Two clamps hold the rear arms of a quadcopter, and we need one piece that ties their tops together and carries the positioning receiver. Take the aircraft's centre as datum, x aft, y sideways.

- The clamps are 48 x 50 mm blocks centred at (118.4, ±54.8), turned 51° from the x axis. Each takes four M4 screws, ±19 mm along the arm and ±21 mm across.
- On each block's top a screw head, 5.5 mm across and 3 mm high, stands 11 mm inboard of the centre along the arm.
- The receiver, 36 x 44 mm, sits at (122, 0) on two M3 screws 24 mm apart along x.
- A body shell is lowered over all this. A button in it reaches in to x = 151 at y = 0.

Each arm lifts with up to 84 N at 430 mm from its block's centre; the blocks are 45 mm high. We build 120 a year.

Thrust tips each block inward at the top. If this piece took the whole couple, it would see 84 x 430 / 45 = 800 N along each arm, of which 620 N runs straight across from block to block.

A flat plate does that. I laser-cut it from 2.5 mm 6061-T6 and anodise it. At the middle it is 44 mm wide, less two 3.4 mm holes: 93 mm², so 7 MPa. The thickness is there for a stiff seat under the screws.

The plan is a shallow bow that covers both blocks and narrows between them. A 30 mm window over each block saves weight and lets the raised screw head through with 1.2 mm to spare. The rear edge is notched to x = 144 at the middle, so the button passes 7 mm clear when the shell comes down. Outer corners have a 4 mm radius.

CAD program (build123d, mm):

```python
"""Bridge plate."""

import math
from build123d import *

CLEAR = {3: 3.4, 4: 4.5}
CORNERS = [(-1, -1), (1, -1), (1, 1), (-1, 1)]
MOTOR_XY = 389
ARM_ANGLE = 51
ARM_ROOT = -451
PLUG_RIM = 1
BLOCK_L = 48
BLOCK_H = 45
BLOCK_LIP = 2
BLOCK_MOUTH = ARM_ROOT - PLUG_RIM - BLOCK_LIP
BLOCK_X = BLOCK_MOUTH + BLOCK_L / 2
BLOCK_SCREWS = [(x, y) for y in (-21, 21) for x in (-19, 19)]  # along the arm and across it
BLOCK_WINDOW = 30
PLATE_T = 2.5
TOP_Z = BLOCK_H + PLATE_T  # upper face of the frame's top plate, on which the rear blocks stand
BRIDGE_HALF = [(144, 10), (157, 28), (157, 60), (114, 92), (80, 50), (100, 28)]  # the stop button passes its notch
GNSS_X = 122
GNSS_SCREWS = (-12, 12)
Z = Vector(0, 0, 1)


def point(place, x=0, y=0, z=0):
    return (place * Pos(x, y, z)).position


def arm_place(a, b):
    """The rear arms lie on the top plate, the front arms under it."""
    heading = math.degrees(math.atan2(b * math.sin(math.radians(ARM_ANGLE)), a * math.cos(math.radians(ARM_ANGLE))))
    return Pos(a * MOTOR_XY, b * MOTOR_XY, BLOCK_H / 2 + (TOP_Z if a > 0 else 0)) * Rot(0, 0, heading)


def block_holes(arms, holes):
    return [tuple(point(arm, BLOCK_X + x, y))[:2] for arm in arms for x, y in holes]


ROOTS = [arm_place(*corner) for corner in CORNERS]
REAR = ROOTS[1:3]


def drilled(sketch, thickness, holes):
    """A flat piece from its sketch and {diameter: places}."""
    with BuildPart() as part:
        extrude(sketch, thickness, dir=Z)
        for d, places in holes.items():
            with Locations(*places):
                Hole(d / 2)
    return part.part


BLOCK_MIDDLE = [(0, 0)]
BRIDGE_HOLES = {
    CLEAR[4]: block_holes(REAR, BLOCK_SCREWS),
    BLOCK_WINDOW: block_holes(REAR, BLOCK_MIDDLE),
    CLEAR[3]: [(GNSS_X + x, 0) for x in GNSS_SCREWS],
}

with BuildSketch() as sketch:
    Polygon(*BRIDGE_HALF, *[(x, -y) for x, y in BRIDGE_HALF[::-1]], align=None)
    fillet(sketch.vertices(), 4)

result = drilled(sketch.sketch, PLATE_T, BRIDGE_HOLES)
```
